Two of these posts hold a small bearing bridge at a fixed distance behind the main plate of a dial indicator. Take the plate's rear face as datum.

The plate is 1.5 mm brass with a reamed 2.5 mm hole, countersunk at 90° to 3.5 mm on the front. A dial lies on that front, so nothing may stand proud. The bridge is 1 mm brass; its near face is 11 mm behind the datum and it has reamed 2.5 mm holes. It must come off for repair and return to the same place, because it carries two pivots. An M1.6 × 4 screw with a 3.2 mm head holds it from behind.

The nearest wheel's teeth pass 2.6 mm from the post's axis. While measuring, the train's forces are under 1 N; the screw's pull is the larger load. Clean, lightly oiled interior. 40,000 a year.

The post must set a distance, locate the bridge and never work loose from the plate. I turn it from C260 brass, which is ductile enough to rivet, in one piece 4 mm across. That leaves 0.6 mm to the passing teeth and a good shoulder at both ends.

At the plate end a 2.485 mm peg fits the reamed hole and is riveted into the countersink, flush with the front. No screw head is needed under the dial.

At the other end a dowel of the same diameter stands 0.8 mm into the bridge and puts it back in place after service. It is 0.2 mm shorter than the bridge is thick, so the screw clamps the bridge and not the dowel. The M1.6 thread runs 4.6 mm deep from the dowel's end; the screw uses 3.8 mm of it.

CAD program (FreeCAD, mm):

```python
"""Long pillar, drawn as riveted in the plate; it is turned with a plain peg, 1.75 mm long, whose last 0.25 mm fills the countersink."""

import FreeCAD as App
import Part
from FreeCAD import Vector

EDGE = 0.2
PITCH = {1.6: 0.35, 2: 0.4, 2.5: 0.45, 3: 0.5}            # ISO metric coarse threads
SCREW_M = 1.6
SCREW_TAP = 3.8
PLATE_T = 1.5
PILLAR_D = 4
PILLAR_HOLE = 2.5
PILLAR_SINK = 3.5
LONG_PILLAR = 11
PEG_D, DOWEL_H = PILLAR_HOLE - 0.015, 0.8                 # the pillars' pegs locate them in the plate, and the bridges on them


def drill_depth(m, thread):
    return thread + 2 * PITCH[m]


length = LONG_PILLAR
dowel = DOWEL_H
thread = SCREW_TAP + dowel

flare, end = (PILLAR_SINK - PILLAR_HOLE) / 2, -length - dowel

peg = Part.makeCylinder(PEG_D / 2, PLATE_T - end, Vector(0, 0, end))
peg = peg.makeChamfer(EDGE / 2, [e for e in peg.Edges if e.BoundBox.ZMax < -length])
rivet = Part.makeCone(
    PILLAR_HOLE / 2, PILLAR_SINK / 2, flare, Vector(0, 0, PLATE_T - flare)
)

result = Part.makeCylinder(PILLAR_D / 2, length, Vector(0, 0, -length))
result = result.fuse([peg, rivet]).removeSplitter()

# A blind tapped hole
result = result.cut(Part.makeCylinder(SCREW_M / 2, thread, Vector(0, 0, end)))
result = result.cut(
    Part.makeCylinder(
        (SCREW_M - PITCH[SCREW_M]) / 2, drill_depth(SCREW_M, thread), Vector(0, 0, end)
    )
)

Part.show(result)
```
